- Joins the outside handle of a busway switch to the crank inside the cover.
- Datum: the shaft's inner end.
- Crank: 3 mm steel plate at 0 to 3 mm, fixed for good. Its hole is 14.02 mm across, with two flats 8.1 mm apart.
- Bush: brass, 14 mm bore, from 3.2 to 31.5.
- Handle: 3 mm plate from 31.7 to 34.7, fitted last, from outside. Its bow-tie hole takes flats 8 mm apart, in line with the crank's, and lets them turn 15° each way. It must stay on without being clamped.
- Loads: 18 N m from a hard pull on the handle, and 355 N sideways from the crank's spring.
- Motion: 60° back and forth, the second half of each stroke a spring-driven snap.
- Greased at assembly; dusty air, up to 40 °C.
- Quantity: 2,000 a year, one per unit.

A short turned pin does this job, with two flats milled on each end. S355 is strong enough and welds without preheating, which matters because the crank is welded on round the inner end. Blackening comes after the weld and hardly changes the journal's size.

The journal is 13.92 mm in the 14 mm bore. It is 28.7 mm long against the bush's 28.3, so crank and handle never pinch the bush. The spring's side load averages only 355/(13.92 x 28.3) = 0.9 MPa on the brass.

Both pairs of flats are 8 mm apart and parallel. The inner pair is 3 mm long, flush with the crank. The outer pair is 3.2 mm for a 3 mm handle: a washer screwed against the shaft's end holds the handle on and leaves it 0.2 mm to turn freely. For that screw the end is tapped M5, 12 mm deep in a 15 mm hole.

The model, in build123d:

```python
"""Shaft."""

from build123d import *

T, PLATE = 1.5, 3  # case sheet, mechanism plate
DEPTH = 165  # duct face to cover
SHAFT_D = 14
JOURNAL_D = 13.92
SHAFT_FLATS = 8
SHAFT_TAP = 12
CRANK_Y, HANDLE_Y = 141, DEPTH + T + 2 * PLATE + 0.2
ON_FLOOR = (Align.CENTER, Align.CENTER, Align.MIN)
SHAFT_L = HANDLE_Y + PLATE + 0.2 - CRANK_Y


def flats(play=0.0):
    """The double-D section of the shaft's ends."""
    with BuildSketch() as section:
        Circle(JOURNAL_D / 2 + play)
        Rectangle(SHAFT_FLATS + 2 * play, 2 * SHAFT_D, mode=Mode.INTERSECT)
    return section.sketch


with BuildPart() as shaft:
    extrude(flats(), SHAFT_L)
    with Locations((0, 0, PLATE)):
        Cylinder(JOURNAL_D / 2, HANDLE_Y - CRANK_Y - PLATE, align=ON_FLOOR)
    with Locations((0, 0, SHAFT_L)):  # M5
        CounterBoreHole(4.2 / 2, 5 / 2, SHAFT_TAP, SHAFT_TAP + 3)

result = shaft.part
```
